An operator works a pallet vehicle by hand from six 22 mm panel devices, one of them an emergency stop with a 40 mm head, and this piece carries them on the vehicle's plastic front. It lies in a recess 184 mm high, 516 mm wide at the foot and 596 mm at the top, with corner radii of 18 and 6 mm and a 2.5 mm fillet round its floor. Its walls lean outward from square to the floor, by 20° at the top and about 50° elsewhere; the sizes given are those at the floor. From the recess's centre, the floor has 4.5 mm fixing holes at 255 mm either side, 65 mm up, and at 228 mm either side, 65 mm down, and a window 170 mm to each side, 80 mm up and 58 mm down. It must stand a hard slap on the stop button; 60 a year.

The plastic front would flex under a slap, so the devices sit in a 2 mm plate of DC01 that spreads the push over the recess floor. It is laser-cut and powder coated.

As the recess's walls lean outward, the floor's fillet reaches in by only 1.8 mm at the top and about 1 mm elsewhere. The outline follows the recess but stays 2.5 mm inside it at top and foot and 1.9 to 3 mm at the slanting sides, clear of the fillet, so the plate lies flat. That makes it 179 mm high and 511 to 591 mm wide.

The six 22.5 mm holes stand in a row of four above a row of two, 76 mm apart sideways and 77 mm in height. This leaves about 40 mm between the stop button's head and its neighbours, enough for a gloved hand, and keeps every device's nut inside the window. Four flush M4 studs match the fixing holes, so no screw head shows and the nuts go on from behind.

The model, in OpenSCAD:

```openscad
// Button plate.

$fn = 96;

SIDES = [-1, 1];
SKIN = 2;
PANEL_TOP = 298;
PANEL_FOOT = 258;
PANEL_H = 184;
PANEL_R = 18;
PANEL_COVE = 2.5;
PANEL_STUDS = [for (s = SIDES, p = [[255, 65], [228, -65]]) [s * p[0], p[1]]];
BUTTON_HOLE = 22.5;
BUTTON_PITCH = 76;
BUTTON_ROWS = [55, -22];
BUTTONS = concat(
    [for (k = [0:3]) [BUTTON_PITCH * (k - 1.5), BUTTON_ROWS[0]]],
    [for (s = SIDES) [s * BUTTON_PITCH / 2, BUTTON_ROWS[1]]]
);
eps = 0.01;

module circles(d, points) {
    for (p = points)
        translate(p) circle(d = d);
}

// The button plate's outline, grown at its sides and foot, and at its top.
module panel_shape(side = 0, top = 0) {
    foot_y = -PANEL_H / 2 - side;
    top_y = PANEL_H / 2 + top;
    foot_r = PANEL_R + side;
    top_r = 6 + top;
    lean = atan((PANEL_TOP - PANEL_FOOT) / (top_y - foot_y));

    // Each corner circle touches the leaning side and the foot or top edge.
    foot_x = PANEL_FOOT + side + foot_r * tan(lean) - foot_r / cos(lean);
    top_x = PANEL_TOP + side - top_r * tan(lean) - top_r / cos(lean);

    hull()
        for (s = SIDES) {
            translate([s * foot_x, foot_y + foot_r]) circle(r = foot_r);
            translate([s * top_x, top_y - top_r]) circle(r = top_r);
        }
}

module plate() {
    difference() {
        linear_extrude(SKIN) panel_shape(-PANEL_COVE, -PANEL_COVE);
        translate([0, 0, -eps])
            linear_extrude(SKIN + 2 * eps) {
                circles(BUTTON_HOLE, BUTTONS);
                circles(4, PANEL_STUDS);  // flush studs M4
            }
    }
}

plate();
```
